- Front and both sides of a weatherproof box for a dumper's navigation computer.
- Datum: the top of the footboard it stands on, and the box's front face. The box is 492 mm wide.
- Roof and rear are one sheet, welded in: 527 mm up at the front, falling 12 degrees to the rear, 356 mm back, with a 45 mm corner.
- A 456 x 436 mm door, centred 295 mm up the front, has eight M6 screws round a 430 x 410 mm rectangle. The computer is 260 x 170 x 80 mm.
- On each side (back, up): M6 handle screws at 87 and 257, 285; M6 latch screws at 184 and 214, 40; an M18 sensor at 294, 207; an M12 gland at 302, 27.
- The hood ends 14 mm ahead.
- Lifted by the handles, about 30 kg.
- 150 a year.

Folding the front and both sides from one sheet leaves no seam at the front corners, so water can only enter at welds and openings. It is 2 mm S235, laser-cut with every hole in place, then bent twice.

The sides carry the roof's outline: a 12 degree slope that sheds rain, and the 45 mm curve at the rear. The roof sheet fits between them and is welded along that edge. The front wall stops 3 mm lower, to clear it.

A doorway of 390 x 370 mm passes the computer and a hand with a spanner. Its lap under the door is 33 mm, wide enough for a gasket, and its corners are rounded to 15 mm.

Two millimetres is too thin for good M6 threads. The door and latch holes are therefore 8.7 mm, for clinch nuts. The handles have their own threads and need only 6.6 mm clearance holes. As drawn, nothing seals these four holes: the handles' feet must be bedded in sealant when they are screwed on.

The model, in FreeCAD:

```python
"""Box body, in the dumper's coordinates: x runs rearward, z up, and y = 0 is the middle.
The box's front face is at x = 996, and the top of the footboard at z = 245."""

import math
import FreeCAD as App
import Part
from FreeCAD import Vector

SIDES = (-1, 1)
X = Vector(1, 0, 0)
Y = Vector(0, 1, 0)
CLEAR = {3: 3.4, 5: 5.5, 6: 6.6, 8: 9, 10: 11, 12: 13.5, 16: 17.5}  # clearance holes


def elevation(y, x, z):
    """Point (x, z) of the side view, in space."""
    return Vector(x, y, z)


def holes(diameter, points, way, depth):
    return [Part.makeCylinder(diameter / 2, depth, p, way) for p in points]


def side_holes(diameter, points):
    """Holes through both flanks, at points (x, z) of the side view."""
    return holes(diameter, [elevation(-BOX_Y - 1, x, z) for x, z in points], Y, 2 * BOX_Y + 2)


def rounded_block(corner, length, width, height, radius):
    """A block with its two upright front edges rounded."""
    block = Part.makeBox(length, width, height, corner)
    edges = [e for e in block.Edges
             if abs(e.CenterOfMass.x - corner.x) < 1e-4 and e.BoundBox.ZLength > height / 2
             and e.BoundBox.YLength < 1e-3]
    return block.makeFillet(radius, edges)


def roof(x):
    return BOX_TOP - (x - BOX_FRONT) * math.tan(math.radians(BOX_SLOPE))


ring_of = lambda length, width, u=0, v=0: [(u + i * length / 2, v + j * width / 2) for i in (-1, 0, 1) for j in (-1, 0, 1) if i or j]
BOARD_Z = 245
BOX_T, BOX_Y, BOX_FRONT, BOX_REAR, BOX_TOP, BOX_SLOPE, BOX_ROUND = 2, 246, 996, 1352, 772, 12, 45
HANDLE, HANDLE_PITCH, BOX_LATCH, BOX_SONAR = (1168, 530), 170, (1195, 285), (1290, 452)
LATCH_SCREWS = [(0, s * 15) for s in SIDES]
CLINCH_HOLE = 8.7
DOOR_FACE = Vector(BOX_FRONT, 0, 540)
DOOR_WAY = (390, 370)
DOOR_SCREWS = ring_of(DOOR_WAY[0] + 40, DOOR_WAY[1] + 40)
BOX_GLAND = (1298, 272)
SONAR_HOLE = 18.5

# Sheet metal: front and flanks, bent with an inner radius of one thickness
bend = 2 * BOX_T
outside = rounded_block(Vector(BOX_FRONT, -BOX_Y, BOARD_Z),
                        BOX_REAR - BOX_FRONT, 2 * BOX_Y, BOX_TOP - BOARD_Z, bend)
inside = rounded_block(Vector(BOX_FRONT + BOX_T, -BOX_Y + BOX_T, BOARD_Z - 1),
                       BOX_REAR - BOX_FRONT, 2 * (BOX_Y - BOX_T), BOX_TOP - BOARD_Z + 2, bend - BOX_T)
sheet = outside.cut(inside)

# Side view: the front and its bends end 3 below the top, the flanks follow the roof
y = -BOX_Y - 1
half = math.radians(90 + BOX_SLOPE) / 2
centre = elevation(y, BOX_REAR - BOX_ROUND, roof(BOX_REAR) - BOX_ROUND / math.tan(half))
start, middle, end = [centre + Vector(math.cos(a), 0, math.sin(a)) * BOX_ROUND
                      for a in (math.radians(90 - BOX_SLOPE), math.radians(90 - BOX_SLOPE) / 2, 0)]
lines = Part.makePolygon([
    end,
    elevation(y, BOX_REAR, BOARD_Z),
    elevation(y, BOX_FRONT, BOARD_Z),
    elevation(y, BOX_FRONT, BOX_TOP - 3),
    elevation(y, BOX_FRONT + bend, BOX_TOP - 3),
    elevation(y, BOX_FRONT + bend, roof(BOX_FRONT + bend)),
    start,
])
profile = Part.Face(Part.Wire(lines.Edges + [Part.Arc(start, middle, end).toShape()]))
body = sheet.common(profile.extrude(Y * (2 * BOX_Y + 2))).removeSplitter()

cuts = side_holes(CLEAR[6], [(HANDLE[0] + s * HANDLE_PITCH / 2, HANDLE[1]) for s in SIDES])
cuts += side_holes(CLINCH_HOLE, [(BOX_LATCH[0] + v, BOX_LATCH[1]) for _, v in LATCH_SCREWS])
cuts += side_holes(SONAR_HOLE, [BOX_SONAR])
cuts += side_holes(12.4, [BOX_GLAND])

window = Part.makeBox(10, DOOR_WAY[0], DOOR_WAY[1], DOOR_FACE - Vector(5, DOOR_WAY[0] / 2, DOOR_WAY[1] / 2))
cuts.append(window.makeFillet(15, [e for e in window.Edges if abs(e.Length - 10) < 1e-4]))
cuts += holes(CLINCH_HOLE, [DOOR_FACE + Vector(-1, u, v) for u, v in DOOR_SCREWS], X, 6)

result = body.cut(cuts).removeSplitter()
Part.show(result)
```
